A servo's body carries its motor, sensor and gear shafts. Heights are from the underside, x from mid-body; axes lie on the long centre plane, within 0.05 mm.

- Tray opening: 39.6 × 19.5 mm. Covers meet it at 1.4 and 22.6. Four 1.7 mm screws pass at (±16.9, ±6.8).
- Motor 15.5 × 15 at x −9.2, face at 18.6, boss 5.0 × 1.4; 5.5 mm out, an M1.6 hole to each side and a plain one toward −x. One way in only. Its pinion ends at 22.2.
- 2 mm gear pins: x −0.8, held from 19.1 to 20.55; x −9.8, from 23.9 to 26.15. Up to 80 N.
- Wheel 14.46 mm across at x −0.8, 20.75 to 21.75. A hollow wheel, 8 mm inside, turns round the second pin above 22.1.
- Bearing 6 × 10 × 2.5 at x 9.8, from 22.1, held inside; 165 N.
- Potentiometer 11 × 11 × 5 beneath it: 3 mm shaft and 4.5 × 1.5 bush upward, screw ear 7.6 mm toward −x.
- Board top at 3.6. Lead grommet at +x, neck 5.6 wide, top held at 5.7.
- 50,000 a year.

All seats stand on one 1.5 mm deck, so one mould fixes their centres. Glass-filled PBT is stiff and hardly grows with moisture. The piece is injection moulded and cored from both ends, with 0.5° draft.

The bearing sits on a 7.2 mm pillar, bored for the sensor shaft. At 165 N its foot sees about 165 × 3.25 / 35 = 15 MPa. Ribs 1.6 mm deep tie its root to the walls under the deck.

The second pin stands almost over the motor's shaft, so a hood covers the motor pinion and carries the pin's post inside the hollow wheel. The hood is open toward the first wheel, which can then drop straight in. That leaves the post thin on one side, so three crush ribs hold the pin and keep off that side.

Ribs also centre the motor boss, and a peg admits the motor one way round. Two long ribs stop the board from above. The screw holes run through corner posts, formed by pins that meet half way.

CAD program (CadQuery, mm):

```python
"""Middle case."""

import math
import cadquery as cq

LENGTH = 38.6
WIDTH = 18.5
CORNER_R = 1.5
DRAFT = 0.5  # the walls lean for the mould
SLOPE = math.tan(math.radians(DRAFT))
BASE_TOP = 1.4  # seam over the bottom cover
SEAM = 22.6  # seam under the top cover
WALL, THIN_WALL = 1.0, 0.8
SEAM_PLAY = 0.06  # round the rims that register the covers
FOOT_R = 0.25  # on the middle case's lower edge
CRUSH_D, CRUSH, CRUSH_PLAY, CRUSH_LEAD = 0.6, 0.04, 0.04, 0.3  # a rib, what it yields, the seat's play between the ribs, and their lead-in
LUG_BOTTOM = 25.7
MESHES = {"motor": (0.3, 9, 47, 0.4), "first": (0.3, 11, 49, 0.35), "second": (0.4, 10, 35, 0.35), "third": (0.4, 14, 39, 0.45)}
WHEEL_D = {"first": 14.46, "second": 15.09, "third": 14.52, "output": 15.9}
CENTRES = {name: m * (pinion + wheel) / 2 for name, (m, pinion, wheel, _) in MESHES.items()}
OUTPUT_X = LENGTH / 2 - 9.5
CENTRE_X = OUTPUT_X - CENTRES["third"]
SECOND_X = CENTRE_X - CENTRES["second"]
MOTOR_X = CENTRE_X - CENTRES["motor"]
END_PLAY, GEAR_GAP = 0.1, 0.35  # over and under the gears on each pin, and between wheels that pass each other
STUB_L = {"first": 1.1, "second": 1.8, "third": 2.2}
PINION_L = {"motor": 2.0, "first": 3.55, "second": 4.4, "third": 6.4}
FACE = {"first": 1.0, "second": 1.8, "third": 2.2, "output": 3.8}
FIRST_Z = 20.65  # underside of the first pinion
FIRST_WHEEL_Z = FIRST_Z + STUB_L["first"] - FACE["first"]
THIRD_Z = FIRST_Z + PINION_L["first"] + END_PLAY / 2
GEARS_TOP = THIRD_Z + PINION_L["third"]
SECOND_Z = GEARS_TOP - PINION_L["second"]
HAT_Z = FIRST_WHEEL_Z + FACE["first"] + GEAR_GAP
PIN_D = 2.0
PIN_CHAMFER = 0.15
PIN_PRESS = 0.02
PIN_CRUSH = 0.02  # what each rib in the short pin's slender post yields
CENTRE_PIN_Z = 19.1
SHORT_PIN_Z = 23.9
PIN_BOSS_D = 4.4
BEARING_ID = 6.0
BEARING_W = 2.5
OUTPUT_Z = HAT_Z
DECK_BOTTOM, DECK_TOP = 18.6, 20.1
SKIRT, WELL_WALL, RIM_H = 0.7, 1.35, 0.9  # the stepped seam: the top cover's skirt, the wall round the gears, and the rim on it
RIM_RIB_PITCH = (27.0, 7.0)
SCREW_PITCH = (33.8, 13.6)
POST_R, POST_BOTTOM, SCREW_HOLE = 1.9, 2.6, 2.0
BOSS_R = 1.6
SCREW_PILOT = 1.35
HOOD_D, HOOD_BORE, HOOD_ROOF, HOOD_FRONT, SHUT_DRAFT = 6.8, 4.8, 22.5, 1.15, 3
PARTITION_BOTTOM = 12.0
BOARD_STOP_Y, BOARD_GAP = 7.1, 0.15  # two ribs over the board, and its play to them and to the pegs under it
PILLAR_D, PILLAR_FLARE, SHAFT_HOLE = 7.2, 0.45, 3.3  # the pillar under the lower bearing
POT_COLLAR_D, DECK_RIB_H = 7.2, 1.6  # its root under the deck, ribbed to the walls
MOTOR_D = 15.5
MOTOR_L = 15.0
MOTOR_TOP = DECK_BOTTOM
MOTOR_BOSS_D = 5.0
POCKET_PLAY = 0.2
MOTOR_HOLES_R = 5.5
MOTOR_SCREW_HOLE = 1.8
PEG_D = 1.4
PEG_L = 1.0
POT_H = 5.0
POT_TOP = DECK_BOTTOM - DECK_RIB_H - 0.1
POT_BOTTOM = POT_TOP - POT_H
POT_BUSH_D, POT_BUSH_H, POT_PLAY = 4.5, 1.5, 0.1
POT_EAR_REACH = 7.6
POT_EAR_T = 0.8
BOARD_TOP = MOTOR_TOP - MOTOR_L
LEAD_Z = 4.3
NECK_W = 5.6
NECK_H = 3.2
NECK_SQUEEZE = 0.4  # the bottom cover closes the grommet on the lead


def level(z, x=0.0):
    return cq.Workplane("XY", origin=(x, 0, z))


def cone(x, z, bottom_r, top_r, height):
    """An upright cone that stands on height z."""
    return cq.Solid.makeCone(bottom_r, top_r, height, cq.Vector(x, 0, z), cq.Vector(0, 0, 1))


def outer_size(z):
    """Length and width of the case at a height; it is widest under the lugs."""
    lean = 2 * SLOPE * abs(z - LUG_BOTTOM)
    return LENGTH - lean, WIDTH - lean


def rounded_block(length, width, radius, z, height, taper):
    """A block with rounded corners, drawn at height z and narrowing away from it."""
    lean = abs(height) * math.tan(math.radians(taper))
    start = cq.Sketch().rect(length, width).vertices().fillet(radius)
    end = cq.Sketch().rect(length - 2 * lean, width - 2 * lean).vertices().fillet(radius - lean)
    return level(z).placeSketch(start, end.moved(cq.Location(cq.Vector(0, 0, height)))).loft(ruled=True)


def case_block(z, height, taper, inset=0.0):
    """A block on the case's outline at height z, drawn in by inset."""
    length, width = (size - 2 * inset for size in outer_size(z))
    radius = max(CORNER_R - SLOPE * abs(z - LUG_BOTTOM) - inset, 0.4)
    return rounded_block(length, width, radius, z, height, taper)


def corner_blocks(z, height, taper, radius):
    """Four blocks that wrap the screws by this radius and run out through the corners."""
    block = rounded_block(10, 10, radius, 0, height, taper).val()
    return (
        level(z)
        .rarray(SCREW_PITCH[0] + 2 * (5 - radius), SCREW_PITCH[1] + 2 * (5 - radius), 2, 2)
        .eachpoint(lambda loc: block.moved(loc), True)
    )


def crush_rib(length):
    """It stands on z = 0, with its lead-in at the top."""
    return (
        cq.Workplane("XZ")
        .polyline([(0, 0), (CRUSH_D / 2, 0), (CRUSH_D / 2, length - CRUSH_LEAD), (CRUSH_D / 4, length), (0, length)])
        .close()
        .revolve(360, (0, 0, 0), (0, 1, 0))
        .val()
    )


def hood():
    """The hood over the motor pinion, with the post for the second gear's pin; the first wheel drops in past its front."""
    top, front = SECOND_Z - END_PLAY, MOTOR_X + HOOD_FRONT
    brow = front - (HOOD_ROOF - DECK_TOP) * math.tan(math.radians(SHUT_DRAFT))
    clearance = (
        cq.Workplane("XZ")
        .polyline([(front, DECK_TOP), (CENTRE_X, DECK_TOP), (CENTRE_X, top), (brow - SLOPE * (top - HOOD_ROOF), top), (brow, HOOD_ROOF)])
        .close()
        .extrude(HOOD_D, both=True)
    )
    return (
        cq.Workplane(obj=cone(MOTOR_X, DECK_TOP, HOOD_D / 2, HOOD_D / 2 - 0.05, HOOD_ROOF + WALL - DECK_TOP))
        .union(cone(SECOND_X, HOOD_ROOF + WALL, PIN_BOSS_D / 2, PIN_BOSS_D / 2 - 0.05, top - HOOD_ROOF - WALL))
        .cut(clearance)
    )


def pillar():
    """The pillar on the deck with the ribbed spigot for the lower bearing, cut back where the first wheel passes."""
    shoulder, spigot, top = PILLAR_D / 2, (BEARING_ID - CRUSH_PLAY) / 2, OUTPUT_Z + BEARING_W - 0.1
    rib = crush_rib(top - 0.3 - OUTPUT_Z)
    ribs = (
        level(OUTPUT_Z, OUTPUT_X)
        .polarArray((BEARING_ID - CRUSH_D) / 2 + CRUSH, 22.5, 360, 8)
        .eachpoint(lambda loc: rib.moved(loc), True)
    )
    return (
        cq.Workplane("XZ", origin=(OUTPUT_X, 0, 0))
        .polyline([(0, DECK_TOP), (shoulder + PILLAR_FLARE, DECK_TOP), (shoulder + 0.03, DECK_TOP + PILLAR_FLARE), (shoulder, OUTPUT_Z), (spigot, OUTPUT_Z),
                   (spigot, top - 0.3), (spigot - 0.3, top), (0, top)])
        .close()
        .revolve(360, (0, 0, 0), (0, 1, 0))
        .union(ribs)
        .cut(cone(CENTRE_X, DECK_TOP + PILLAR_FLARE - 0.1, WHEEL_D["first"] / 2 + 0.2, WHEEL_D["first"] / 2 + 0.25, top - DECK_TOP))
    )


case = case_block(SEAM, BASE_TOP - SEAM, DRAFT).faces("<Z").edges().fillet(FOOT_R)

# Rim whose crush ribs centre the top cover, and the gear deck inside it
rim_t = WELL_WALL - SKIRT - SEAM_PLAY
rim_length, rim_width = (size - WELL_WALL - SKIRT - SEAM_PLAY for size in outer_size(SEAM))
bar_x, bar_y = (pitch - 2 * (POST_R + 0.2) for pitch in SCREW_PITCH)
case = case.union(level(SEAM).pushPoints([(0, -rim_width / 2), (0, rim_width / 2)]).rect(bar_x, rim_t).extrude(RIM_H, taper=2))
case = case.union(level(SEAM).pushPoints([(-rim_length / 2, 0), (rim_length / 2, 0)]).rect(rim_t, bar_y).extrude(RIM_H, taper=2))
rib_length, rib_width = (size - 2 * (SKIRT - CRUSH) - CRUSH_D for size in outer_size(SEAM))
rim_rib = crush_rib(RIM_H)
for pitch in ((RIM_RIB_PITCH[0], rib_width), (rib_length, RIM_RIB_PITCH[1])):
    case = case.union(level(SEAM).rarray(*pitch, 2, 2).eachpoint(lambda loc: rim_rib.moved(loc), True))
well = case_block(SEAM, DECK_TOP - SEAM, 1, WELL_WALL).cut(corner_blocks(SEAM, DECK_TOP - SEAM, -1, POST_R))
case = case.cut(well)

# Chamber with a post in each corner
chamber = case_block(BASE_TOP, DECK_BOTTOM - BASE_TOP, DRAFT, THIN_WALL).cut(
    corner_blocks(POST_BOTTOM, DECK_BOTTOM - POST_BOTTOM, -DRAFT, POST_R)
)
case = case.cut(chamber)
half = (SEAM - POST_BOTTOM) / 2
screw_hole = (
    cq.Workplane("XZ")
    .polyline([(0, 0), (SCREW_HOLE / 2 + 0.05, 0), (SCREW_HOLE / 2 - 0.05, half), (SCREW_HOLE / 2 + 0.05, 2 * half), (0, 2 * half)])
    .close()
    .revolve(360, (0, 0, 0), (0, 1, 0))
    .val()
)
case = case.cut(level(POST_BOTTOM).rarray(*SCREW_PITCH, 2, 2).eachpoint(lambda loc: screw_hole.moved(loc), True))

# Motor pocket: partition and three ribs
pocket = (MOTOR_D + POCKET_PLAY) / 2
partition_h = PARTITION_BOTTOM - DECK_BOTTOM
end_rib = LENGTH / 2 + MOTOR_X - pocket - WALL / 2
case = case.union(level(DECK_BOTTOM, MOTOR_X + pocket + WALL / 2).rect(WALL, WIDTH - WALL).extrude(partition_h, taper=DRAFT))
case = case.union(
    level(DECK_BOTTOM, MOTOR_X)
    .pushPoints([(0, -pocket - THIN_WALL / 2), (0, pocket + THIN_WALL / 2)])
    .rect(WALL, THIN_WALL)
    .extrude(partition_h, taper=DRAFT)
)
case = case.union(level(DECK_BOTTOM, MOTOR_X - pocket - end_rib / 2).rect(end_rib, WALL).extrude(partition_h, taper=DRAFT))

# Motor seat: ribbed pilot under the hood, two screw holes and the peg
motor_rib = crush_rib(DECK_TOP - DECK_BOTTOM - 0.3).rotate(cq.Vector(0, 0, 0), cq.Vector(1, 0, 0), 180)
case = (
    case.union(hood())
    .cut(level(DECK_BOTTOM, MOTOR_X).circle((MOTOR_BOSS_D + CRUSH_PLAY) / 2).extrude(DECK_TOP - DECK_BOTTOM))
    .cut(cone(MOTOR_X, DECK_BOTTOM, MOTOR_BOSS_D / 2 + 0.3, MOTOR_BOSS_D / 2, 0.3))
    .cut(cone(MOTOR_X, DECK_BOTTOM, HOOD_BORE / 2 + 0.05, HOOD_BORE / 2 - 0.05, HOOD_ROOF - DECK_BOTTOM))
    .cut(
        level(DECK_BOTTOM, MOTOR_X)
        .pushPoints([(0, -MOTOR_HOLES_R), (0, MOTOR_HOLES_R)])
        .circle(MOTOR_SCREW_HOLE / 2)
        .extrude(DECK_TOP - DECK_BOTTOM)
    )
    .union(cone(MOTOR_X - MOTOR_HOLES_R, DECK_BOTTOM - PEG_L, PEG_D / 2 - 0.15, PEG_D / 2, PEG_L))
    .union(
        level(DECK_TOP, MOTOR_X)
        .polarArray((MOTOR_BOSS_D + CRUSH_D) / 2 - CRUSH, 45, 360, 4)
        .eachpoint(lambda loc: motor_rib.moved(loc), True)
    )
)

# Sockets for the gear pins
case = case.union(cone(CENTRE_X, DECK_TOP, PIN_BOSS_D / 2 + PILLAR_FLARE, PIN_BOSS_D / 2, FIRST_Z - END_PLAY - DECK_TOP))
for x, bottom, top, socket in ((CENTRE_X, CENTRE_PIN_Z, FIRST_Z - END_PLAY, PIN_D - PIN_PRESS), (SECOND_X, SHORT_PIN_Z, SECOND_Z - END_PLAY, PIN_D + CRUSH_PLAY)):
    case = case.cut(level(bottom, x).circle(socket / 2).extrude(top - bottom))
    case = case.cut(cone(x, top - PIN_CHAMFER, socket / 2, PIN_D / 2 + PIN_CHAMFER, PIN_CHAMFER))

# The short pin is pressed between three crush ribs, which keep off the thin side of its post
pin_rib = crush_rib(SECOND_Z - END_PLAY - PIN_CHAMFER - SHORT_PIN_Z)
case = case.union(
    level(SHORT_PIN_Z, SECOND_X)
    .polarArray((PIN_D + CRUSH_D) / 2 - PIN_CRUSH, 60, 360, 3)
    .eachpoint(lambda loc: pin_rib.moved(loc), True)
)

# Pillar for the lower bearing; under the deck its root is ribbed to the walls and pilots the potentiometer
root_z = DECK_BOTTOM - DECK_RIB_H
long_rib = LENGTH / 2 - WALL - MOTOR_X - pocket
case = (
    case.union(pillar())
    .union(cone(OUTPUT_X, root_z, POT_COLLAR_D / 2 - DECK_RIB_H * math.tan(math.radians(1)), POT_COLLAR_D / 2, DECK_RIB_H))
    .union(level(DECK_BOTTOM, OUTPUT_X).rect(WALL, WIDTH - WALL).extrude(-DECK_RIB_H, taper=1))
    .union(level(DECK_BOTTOM, LENGTH / 2 - WALL / 2 - long_rib / 2).rect(long_rib, WALL).extrude(-DECK_RIB_H, taper=1))
    .cut(level(root_z, OUTPUT_X).circle((POT_BUSH_D + POT_PLAY) / 2).extrude(POT_BUSH_H))
    .cut(cone(OUTPUT_X, root_z, POT_BUSH_D / 2 + 0.3, POT_BUSH_D / 2, 0.3))
    .cut(cone(OUTPUT_X, root_z, SHAFT_HOLE / 2 + 0.08, SHAFT_HOLE / 2 - 0.05, OUTPUT_Z + BEARING_W - root_z))
)
ear_x, ear_z = OUTPUT_X - POT_EAR_REACH, POT_BOTTOM + POT_EAR_T
reach = DECK_BOTTOM - POT_BOTTOM - POT_EAR_T
case = case.union(cone(ear_x, ear_z, BOSS_R, BOSS_R + 0.06, reach))
case = case.cut(cone(ear_x, ear_z, SCREW_PILOT / 2 + 0.02, SCREW_PILOT / 2 - 0.04, reach))

# Stops over the board, and the notch for the grommet
stop_l = (WIDTH - WALL) / 2 - BOARD_STOP_Y
case = case.union(
    level(DECK_BOTTOM, OUTPUT_X)
    .pushPoints([(0, -BOARD_STOP_Y - stop_l / 2), (0, BOARD_STOP_Y + stop_l / 2)])
    .rect(THIN_WALL, stop_l)
    .extrude(BOARD_TOP + BOARD_GAP - DECK_BOTTOM, taper=DRAFT)
)
notch_top = LEAD_Z + (NECK_H - NECK_SQUEEZE) / 2
notch_foot = (NECK_W + 0.1) / 2
notch_head = notch_foot - (notch_top - BASE_TOP) / math.tan(math.radians(89))
case = case.cut(
    cq.Workplane("YZ", origin=(LENGTH / 2 - 2, 0, 0))
    .polyline([(-notch_foot, BASE_TOP), (notch_foot, BASE_TOP), (notch_head, notch_top), (-notch_head, notch_top)])
    .close()
    .extrude(3)
)

result = case
```
